This piece closes the open end of a U-shaped base and ties everything there together. Datum: the plane of the tube ends, the centre line, and the tubes' centre height.

- Base tubes: 35 mm, at ±152.5.
- Rail: 64 mm wide, ends on the datum plane and stands 10 mm above the tubes. Two M5 screws at ±27, 3.5 up.
- Hip bars: 20 mm, at ±104, 0.5 down, parallel to the tubes, reaching 58 inward. Outside, each bends out to its hip pivot at ±147.
- Gussets: 4 mm, inside at ±39.
- Cover on top: 3.5 mm screws from below at ±60, 26 inward.
- Sensor socket: M10 × 0.75, at +126, 1 up, facing inward, 56 in.

Each bar pushes or pulls with up to 340 N at its pivot, and the rail answers with 680 N. Stay within the tubes' height: a mattress lies below. Cables must be laid in from underneath. The base is powder-coated. 2,000 a year.

A flat end plate is the obvious start, and it fails. 340 N acting 120 mm outboard of the rail screw gives 41 N m, and a plate 35 × 4 mm has only 93 mm³: 437 MPa, almost twice S235's yield. Base tubes welded to its ends take half of that at best, and 219 MPa still leaves no margin. Folding the sheet into a channel adds a web 60 mm deep, with 2,400 mm³ and 17 MPa.

So the piece is one 4 mm blank, laser-cut and bent: end wall, top web and inner wall, open below for cables and screws. Web and inner wall stop 35 mm from the centre, because the rail stands higher than the web. The gussets lead the rail's thrust into the web, but between web and rail the wall stands alone, and the relief slots leave 24 × 4 mm of it, or 64 mm³. Without the base tubes, 340 N at 114 mm would put 606 MPa on that. But the tubes are far stiffer than this strip, and take the 41 N m. Each is welded to the end wall and to the inner wall, 52 mm apart, which pass the moment on as a pair of 785 N forces: 15 MPa in the 13 × 4 mm of inner wall that meets the tube, and 32 MPa in the tube, which has 1,270 mm³. The U balances one side's moment against the other's. The wall keeps 340 N over the 8 mm from rail screw to web, which is 2.7 N m and 43 MPa. So the inner wall's welds to the tubes must not be left out.

The bars pass through both walls, so welds on two walls 52 mm apart hold their angle. Their holes are 20.2 mm, since 20 mm would leave no play. They run 1.1 mm into the bends, which would pull holes of that size out of round if they were cut in the blank. So the blank has 10 mm pilots, 4 mm clear of the bends, and the holes are bored through both walls after bending. The end wall's round ends cap the tubes, and the inner wall is coped against them. Slots 4 mm wide relieve the bends. The socket's thread is cut straight into the sheet.

The part in FreeCAD (millimetres):

```python
"""Hip channel. Sheet, open below: the end wall closes the base tube, and a web and an inner wall lie each side of the rail.

x runs inward from the end wall's outer face, which lies 4 outside the plane of the tube ends; z = 0 is the tubes' centre height.
"""

import FreeCAD as App
import Part
from FreeCAD import Vector

CLEAR = {2.9: 3.2, 3: 3.4, 3.5: 4, 4: 4.5, 5: 5.5}  # clearance holes, by the screw's diameter
BOX = 30
ARM_Z = 630
PAD_T = 3
BED_Z = ARM_Z + BOX + PAD_T  # the machine's underside
BASE_D = 35
BASE_Y = 152.5
BASE_Z = BED_Z + BASE_D / 2
TAIL_X = -320
CHANNEL_W, CHANNEL_T, CHANNEL_R = 60, 4, 5
CHANNEL_IN, CHANNEL_OUT, CHANNEL_COPE, RELIEF, RELIEF_PAST = 35, 132, 141, CHANNEL_T, CHANNEL_T / 2
BAR_D = 20
BAR_Y = 104
LEAD_Y = 126
LEAD_Z = 1
LEAD_THREAD = 10
LID_SCREW_Y = 60
LID_X = TAIL_X - CHANNEL_T + CHANNEL_W / 2
SCREW_Z = BED_Z + 24.5
PORT_Y = 27
PORT_Z = -3.5
HIP = Vector(-462, 680, 0)
ALONG_X = Vector(1, 0, 0)


def round_top(box, radius):
    """Round the two upper edges that run along y."""
    z = box.BoundBox.ZMax
    edges = [e for e in box.Edges if abs(e.CenterOfMass.z - z) < 0.01 and e.BoundBox.YLength > 1]
    return box.makeFillet(radius, edges)


top, outer = BASE_D / 2, CHANNEL_R + CHANNEL_T
length = CHANNEL_OUT - CHANNEL_IN
section = round_top(Part.makeBox(CHANNEL_W, length, BASE_D, Vector(0, CHANNEL_IN, -top)), outer)
inside = Part.makeBox(CHANNEL_W - 2 * CHANNEL_T, length, BASE_D, Vector(CHANNEL_T, CHANNEL_IN, -top - CHANNEL_T))
section = section.cut(round_top(inside, CHANNEL_R))

bend = top - outer


def relief(y):
    """Round bottom of the bend relief that starts at y, drawn towards -y."""
    return Part.Arc(
        Vector(0, y + RELIEF, bend),
        Vector(0, y + RELIEF / 2, bend - RELIEF_PAST),
        Vector(0, y, bend),
    ).toShape()


end_wall = Part.Wire([
    Part.makeLine(Vector(0, 0, -top), Vector(0, BASE_Y, -top)),
    Part.Arc(Vector(0, BASE_Y, -top), Vector(0, BASE_Y + top, 0), Vector(0, BASE_Y, top)).toShape(),
    Part.makeLine(Vector(0, BASE_Y, top), Vector(0, CHANNEL_OUT + RELIEF, top)),
    Part.makeLine(Vector(0, CHANNEL_OUT + RELIEF, top), Vector(0, CHANNEL_OUT + RELIEF, bend)),
    relief(CHANNEL_OUT),  # bend reliefs
    Part.makeLine(Vector(0, CHANNEL_OUT, bend), Vector(0, CHANNEL_IN, bend)),
    relief(CHANNEL_IN - RELIEF),
    Part.makeLine(Vector(0, CHANNEL_IN - RELIEF, bend), Vector(0, CHANNEL_IN - RELIEF, top)),
    Part.makeLine(Vector(0, CHANNEL_IN - RELIEF, top), Vector(0, 0, top)),
    Part.makeLine(Vector(0, 0, top), Vector(0, 0, -top)),
])
end_wall = Part.Face(end_wall).extrude(Vector(CHANNEL_T, 0, 0))
port = Vector(-CHANNEL_T, PORT_Y, SCREW_Z + PORT_Z - BASE_Z)
end_wall = end_wall.cut(Part.makeCylinder(CLEAR[5] / 2, 3 * CHANNEL_T, port, ALONG_X))

inner_x = CHANNEL_W - CHANNEL_T
cope_h = 2 * (top - outer - RELIEF_PAST)
inner_wall = Part.makeBox(CHANNEL_T, CHANNEL_COPE - CHANNEL_OUT, cope_h, Vector(inner_x, CHANNEL_OUT, -cope_h / 2))
inner_wall = inner_wall.cut(Part.makeCylinder(top, 3 * CHANNEL_T, Vector(inner_x - CHANNEL_T, BASE_Y, 0), ALONG_X))

channel = section.multiFuse([end_wall, inner_wall]).removeSplitter()
# bored after bending, from 10 mm pilots in the blank
channel = channel.cut(
    Part.makeCylinder((BAR_D + 0.2) / 2, CHANNEL_W + 2, Vector(-1, BAR_Y, HIP.y - BASE_Z), ALONG_X)
)
lid_screw = Vector(LID_X - TAIL_X + CHANNEL_T, LID_SCREW_Y, top - 1.5 * CHANNEL_T)
channel = channel.cut(Part.makeCylinder(CLEAR[3.5] / 2, 3 * CHANNEL_T, lid_screw))
channel = channel.fuse(channel.mirror(Vector(0, 0, 0), Vector(0, 1, 0))).removeSplitter()
lead = Vector(CHANNEL_W - 1.5 * CHANNEL_T, LEAD_Y, LEAD_Z)
channel = channel.cut(Part.makeCylinder(LEAD_THREAD / 2, 3 * CHANNEL_T, lead, ALONG_X))  # M10 x 0.75

result = channel
Part.show(result)
```
